A welding machine's cross axis needs a base that carries its rails, screw bearings and end plates on a flat beam, amid spatter, with 540 N of screw thrust; 120 a year. Measured from the far end plate's outer face (x), the screw's centreline (y) and the beam (z), it fills x 15 to 758 and takes M5 beam screws at x 55, 352, 649, y ±57; two 15 mm rails, 540 long from x 17, at y ±44, z 10, with M3 holes at 40 pitch from x 27; and two blocks on the same level from x 559 and 690, each with 4 mm dowels 4 mm in and M5 screws 13 mm in, at y ±44. The end plates bring M4 screws at y ±65, z 7 and 41, and 4 mm dowels at y ±66, z 30.5; three sensors sit on the side y -70 at x 60, 92, 514 (M3, ±9, z 31); the carriage runs within y ±61 from z 13 up, and only its wings reach further out, above z 47.5.

The section is the same along the whole length, so it is a 6063-T6 extrusion sawn to 743 mm. The walls are 46 mm high, 1.5 mm below the carriage wings. They are 8 mm thick or more where the end screws, dowels and sensors sit, and 4 mm between. The M4 holes run through the section as extruded channels, so only their ends are tapped.

An extruded face is not true enough for rails. The profile therefore carries 0.5 mm of stock on the underside, rail seats and shoulders. The underside is faced first; a 65 mm wide relief leaves two feet to machine. Then the seats, their shoulders and all holes in them are made in one clamping, so rails and bearing block share one level and direction.

Each rail lies against a 2 mm shoulder at y ±36.5. The shoulders are cut away after x 557, so that both blocks stand flat.

The part in CadQuery (millimetres):

```python
"""X base."""

import cadquery as cq

TAP_DRILL = {3: 2.5, 4: 3.3, 5: 4.2, 6: 5, 8: 6.8, 14: 13}
CLEAR = {3: 3.4, 4: 4.5, 5: 5.5, 6: 6.6, 8: 9}
LEAD_IN = 0.5
PRESS = 0.02
DOWEL_D = 4  # ISO 2338
SIDES = (-1, 1)
PORT_THREAD = 13
MODULE_W = 140
WALL_H = 46
SEAT_Z = 10
X_LENGTH = 768  # far end to motor face
X_TRAVEL = 430
END_T, MOTOR_PLATE_T = 15, 10
PORTS, END_DOWELS, END_DOWEL_DEEP = [(s * 65, z) for s in SIDES for z in (7, 41)], [(s * 66, 30.5) for s in SIDES], 11
RELIEF_W, RELIEF_H = 65, 3
RAIL_Y = 44
RAIL_START = 17
RAIL_PITCH = 40
RAIL_W = 15
DATUM_Y = RAIL_Y - RAIL_W / 2
DATUM_H = 2
HOME = 72
CARRIAGE_L = 76
HOUSING_BACK = 78
HOUSING_SCREW_X = 13
HOUSING_DOWEL_X = 4
AXIS_BUFFER = (20, 12)
FREE_RUN = 7
X_STOP = HOME + X_TRAVEL + CARRIAGE_L / 2 + FREE_RUN + AXIS_BUFFER[1]  # where the first block on the rail seats begins
MOUNT_Y, MOUNT_Z, MOUNT_X = 57, 5, (55, 352, 649)
FLAG = (40, 22)
OVERRUN, HOME_SENSOR = 1, 20  # a limit trips so far past the travel
SENSOR_X = (HOME - FLAG[1] / 2 - OVERRUN, HOME + HOME_SENSOR, HOME + X_TRAVEL + FLAG[1] / 2 + OVERRUN)  # limit, home, limit
SENSOR_Z, SENSOR_HOLES = 35, [(s * 9, -4) for s in SIDES]

rail_length = (X_STOP - RAIL_START - 2) // 10 * 10
rail_count = int((rail_length - 10) // RAIL_PITCH) + 1
bridges = (X_STOP, X_LENGTH - HOUSING_BACK)  # where the stop and the bearing housing stand on the rail seats


def both_sides(*half):
    """The corners of a shape that is symmetric about x = 0, from those of its right half."""
    return [*half, *((-x, y) for x, y in reversed(half))]


w, top = MODULE_W / 2, SEAT_Z + DATUM_H
profile = both_sides(
    (RELIEF_W / 2, RELIEF_H), (RELIEF_W / 2, 0), (w, 0), (w, WALL_H), (w - 8, WALL_H), (w - 8, 26), (w - 4, 25), (w - 4, 11), (w - 8.5, 11),
    (w - 8.5, MOUNT_Z), (RAIL_Y + 8, MOUNT_Z), (RAIL_Y + 8, SEAT_Z), (DATUM_Y, SEAT_Z), (DATUM_Y, top), (DATUM_Y - 3, top), (DATUM_Y - 6, 6),
)
base = (
    cq.Workplane("YZ", origin=(END_T, 0, 0))
    .polyline(profile).close()
    .pushPoints(PORTS).circle(TAP_DRILL[4] / 2)
    .extrude(X_LENGTH - END_T - MOTOR_PLATE_T)
)

# the shoulders end with the rails
rail_end = RAIL_START + rail_length
base = base.cut(
    cq.Workplane("XY", origin=(rail_end, 0, SEAT_Z))
    .box(X_LENGTH - rail_end, 2 * RAIL_Y, DATUM_H, centered=(False, True, False))
)

# rails
base = (
    base.copyWorkplane(cq.Workplane("XY", origin=(RAIL_START + rail_length / 2, 0, SEAT_Z)))
    .rarray(RAIL_PITCH, 2 * RAIL_Y, rail_count, 2)
    .hole(3, SEAT_Z)
)

# mounting screws
base = (
    base.copyWorkplane(cq.Workplane("XY", origin=(0, 0, MOUNT_Z)))
    .pushPoints([(x, s * MOUNT_Y) for x in MOUNT_X for s in SIDES])
    .hole(CLEAR[5], MOUNT_Z)
)

# screws and dowels of the stop and the bearing housing
seats = cq.Workplane("XY", origin=(0, 0, SEAT_Z))
dowel_bore = DOWEL_D - PRESS
base = (
    base.copyWorkplane(seats)
    .pushPoints([(x + HOUSING_SCREW_X, s * RAIL_Y) for x in bridges for s in SIDES])
    .hole(5, SEAT_Z)
    .copyWorkplane(seats)
    .pushPoints([(x + HOUSING_DOWEL_X, s * RAIL_Y) for x in bridges for s in SIDES])
    .cskHole(dowel_bore, dowel_bore + 2 * LEAD_IN, 90, SEAT_Z)
)

# port threads and dowels in both ends
for way, x in ((-1, END_T), (1, X_LENGTH - MOTOR_PLATE_T)):
    end = cq.Workplane(cq.Plane(origin=(x, 0, 0), xDir=(0, way, 0), normal=(way, 0, 0)))
    base = (
        base.copyWorkplane(end)
        .pushPoints(PORTS)
        .hole(4, PORT_THREAD)
        .copyWorkplane(end)
        .pushPoints(END_DOWELS)
        .cskHole(dowel_bore, dowel_bore + 2 * LEAD_IN, 90, END_DOWEL_DEEP)
    )

# sensors on the front
base = (
    base.copyWorkplane(cq.Workplane("XZ", origin=(0, -MODULE_W / 2, 0)))
    .pushPoints([(x + a, SENSOR_Z + b) for x in SENSOR_X for a, b in SENSOR_HOLES])
    .hole(3, 8)
)

result = base
```
